Six hundred hubs a year are to connect a mower's track sprockets to their gearboxes. Measured along the axis from the sprocket's mid-plane, outward positive, the gearbox shaft has a shoulder at -18 and ends at 15.5. It is 25 mm in diameter, with an 8 × 7 × 28 key centred at -1 and an M10 thread in its end for a bolt with a 30 mm washer. The sprocket is 12 mm thick with a 44.4 mm bore and three 9 mm holes on a 66 mm circle. The track's guide horns sweep round at a radius of 47 mm, from 14 to 26 mm each side of the mid-plane. Peak torque is 140 N m and the track pulls with 1,830 N. Mud and stones surround it.

Torque enters through the key with 140 / 0.0125 = 11.2 kN. On 20 mm of straight key standing 3.15 mm into the hub, that is about 180 MPa, so I choose C45, turned from a sawn slug with a broached keyway.

The flange is 84 mm across. That keeps it 5 mm inside the horns and still leaves metal round three tapped M8 holes, each of which takes 1.4 kN at peak. It is 12 mm thick for the threads. A 44 mm spigot centres the sprocket, which can be changed with the hub left on its shaft.

The bore ends at 16, half a millimetre beyond the shaft, so the washer clamps the hub against the shoulder and not the shaft's end. A recess 36 mm wide and 12 deep hides the bolt's head from stones.

CAD program (CadQuery, mm):

```python
"""Sprocket hub."""

import cadquery as cq

KEY_PLAY = 0.06  # D10 keyways, so that a hub slides over its key
SPROCKET_T = 12
HUB_D, HUB_FLANGE, HUB_FLANGE_T, HUB_OUT, HUB_PCD, HUB_RECESS, HUB_SEAT = 44, 84, 12, 28, 66, 36, 16
OUTPUT_D, OUTPUT_KEY = 25, (8, 7, 28)  # gearbox shaft with a DIN 6885 key


def turned(points):
    """A body of revolution about z through (diameter, z) points."""
    return (
        cq.Workplane("XZ")
        .polyline([(d / 2, z) for d, z in points])
        .close()
        .revolve(360, (0, 0), (0, 1))
    )


def keyway_top(bore, key):
    """From the axis to the floor of a hub's keyway."""
    return bore / 2 + key[1] * 0.45 + 0.15


back, seat = -SPROCKET_T / 2 - HUB_FLANGE_T, -SPROCKET_T / 2
hub = turned([
    (OUTPUT_D + 1, back),
    (HUB_FLANGE - 2, back),
    (HUB_FLANGE, back + 1),
    (HUB_FLANGE, seat),
    (HUB_D, seat),
    (HUB_D, HUB_OUT - 1),
    (HUB_D - 2, HUB_OUT),
    (HUB_RECESS, HUB_OUT),
    (HUB_RECESS, HUB_SEAT),
    (OUTPUT_D, HUB_SEAT),
    (OUTPUT_D, back + 0.5),
])

keyway = cq.Workplane("XY").box(
    keyway_top(OUTPUT_D, OUTPUT_KEY), OUTPUT_KEY[0] + KEY_PLAY, 100, centered=(False, True, True)
)
holes = (
    cq.Workplane("XY", origin=(0, 0, back))
    .polarArray(HUB_PCD / 2, 90, 360, 3)
    .circle(8 / 2)  # M8
    .extrude(HUB_FLANGE_T)
)

result = hub.cut(keyway).cut(holes)
```
